- Sits inside a small wheel, keeps its two ball bearings apart and locks the wheel's place on a fixed axle.
- Datum: a plane across the axle; distances run outward.
- Axle: ground pin, 2.98 mm. The part slides on by hand and must come off again.
- Bearings: inner rings 4 mm outside, facing each other at 6.3 and 15.5 mm. Outer rings turn.
- The turning wheel surrounds it: bore 5.2 mm up to 9 mm, then 6.05 mm, with an 8 mm chamber from 10.9 to 13.2 mm.
- Key access: a 1.9 mm hole that meets the axis at 11.5 mm and leans 10° outward.
- Before the axle goes in, the loose part must stay near the axis.
- 20 a year, indoors.

This part stands still within a turning bore, so clearance rules every diameter. It is turned from 7075-T6 bar, 9.2 mm long to fill the gap between the inner rings. Both ends taper to 4 mm, so they touch only those rings.

In the wide bore the body is 5.7 mm, 0.17 mm clear a side. That is close enough for the wheel to hold the loose spacer near the axis until the axle enters. In the narrow bore a 4.6 mm neck clears by 0.3 mm.

An M1.6 set screw, tapped along the access hole's 10° lean, locks it on the axle. The 5.7 mm body gives it 1.35 mm of wall, almost four turns. The bore is reamed to 3 mm: every 0.1 mm more would let the screw pull the spacer 0.05 mm further aside, toward the turning wheel. Chamfers of 0.15 mm at both ends lead the axle in.

The model, in CadQuery:

```python
"""Drive spacer."""

import cadquery as cq

AXLE_D = 3
SEAT_LEAD_IN = 0.15
M16 = 1.6
HUB_STEP = 9
DRIVE_IN = 3.8
FRONT_OUT = 18
BEARING_W = 2.5
BEARING_INNER_D = 4
SPACER_D, SPACER_NECK_D, SPACER_BORE, SPACER_STEP, SPACER_SHOULDER = 5.7, 4.6, AXLE_D, 0.4, HUB_STEP + 0.5  # reamed, so that its set screw can't draw it against the turning wheel
SET_Z = 11.5
SET_LEAN = 10


def turned(*corners):
    """A solid of revolution about z from (radius, z) corners."""
    return cq.Workplane("XZ").polyline(corners).close().revolve(360, (0, 0, 0), (0, 1, 0))


def spacer(inner, outer):
    """It lies between a wheel's inner rings, is kept near the axis by the wheel's bore, and is locked on the axle by a set screw."""
    start, end, r, land, neck = inner + BEARING_W, outer - BEARING_W, SPACER_BORE / 2, BEARING_INNER_D / 2, SPACER_NECK_D / 2
    collar = turned((r, start + SEAT_LEAD_IN), (r + SEAT_LEAD_IN, start), (land, start), (neck, start + SPACER_STEP), (neck, SPACER_SHOULDER),
                    (SPACER_D / 2, SPACER_SHOULDER), (SPACER_D / 2, end - SPACER_STEP), (land, end), (r + SEAT_LEAD_IN, end), (r, end - SEAT_LEAD_IN))
    set_hole = (
        cq.Workplane("XY", origin=(0, 0, SET_Z))
        .transformed(rotate=(SET_LEAN - 90, 0, 0))  # of the set screw in a wheel
        .circle(M16 / 2)
        .extrude(SPACER_D)
    )
    return collar.cut(set_hole)


result = spacer(DRIVE_IN, FRONT_OUT)
```
